- Sits on an M12 bolt in a welded fork, and passes the bolt head's clamp to a rod end's ball.
- Datum: the side of the ball. The fork's lug starts 16 mm away, is 8 mm thick and has a 20 mm hole.
- Welding may put that lug 1 mm nearer or farther. The ball must still be clamped without bending the fork.
- Clamp force: 30 kN. The rod adds up to 4.1 kN across the bolt at peak and 7.1 kN under the motor's brake, shared by two lugs.
- The rod end's head, 35 mm across and 10 wide, tilts 32° beside the ball.
- Make 360 a year. They work indoors, under a deck.

If the bolt's head bore on the lug, any error in the fork would either bend it or leave the ball loose. This spacer goes through the lug instead, and the head bears on the spacer alone. It is 25 mm long, so it stands 1 mm proud of a lug in its nominal place and is flush when the lug sits 1 mm too far out.

The 19.8 mm cylinder slides in the 20 mm hole. It is 12 mm long, so the 8 mm lug stays on it at either end of the tolerance. From there it tapers to 15 mm at the ball, to let the rod end tilt.

That neck is the weak section. Around the 12.2 mm bore it has 60 mm², and 30 kN gives 500 MPa. The rod bends it too: under the brake, 3.55 kN at each lug, 20 mm from the ball, makes 71 N m. On the neck's 186 mm³ that adds 380 MPa at one side, or less, as the bolt takes a share. Mild steel would crush, so the spacer is turned from 42CrMo4, hardened to a yield point of at least 1000 MPa against these 880, and zinc plated.

The model, in CadQuery:

```python
"""Sliding spacer. Slides through the guide lug, so that the bolt clamps the ball in a fork that is 1 mm too wide or narrow.
z = 0 is the end under the bolt's head, and the side of the ball lies at z = 25."""

import cadquery as cq

EDGE_BREAK = 0.5
SPACER_L = 16
SPACER_NECK = 15
SPACER_BORE = 12.2
LUG_T = 8
SLIDER_D = 19.8
SLIDER_L = SPACER_L + LUG_T + 1
SLIDER_LAND = LUG_T + 4


def turned(*profile):
    """A solid of revolution about z through points (radius, z)."""
    return cq.Workplane("XZ").polyline(profile).close().revolve(360, (0, 0, 0), (0, 1, 0))


d = SLIDER_D
land = SLIDER_LAND
length = SLIDER_L

result = (
    turned((SPACER_BORE / 2, 0), (d / 2, 0), (d / 2, land), (SPACER_NECK / 2, length), (SPACER_BORE / 2, length))
    .faces("<Z")
    .edges()
    .chamfer(EDGE_BREAK)
)
```
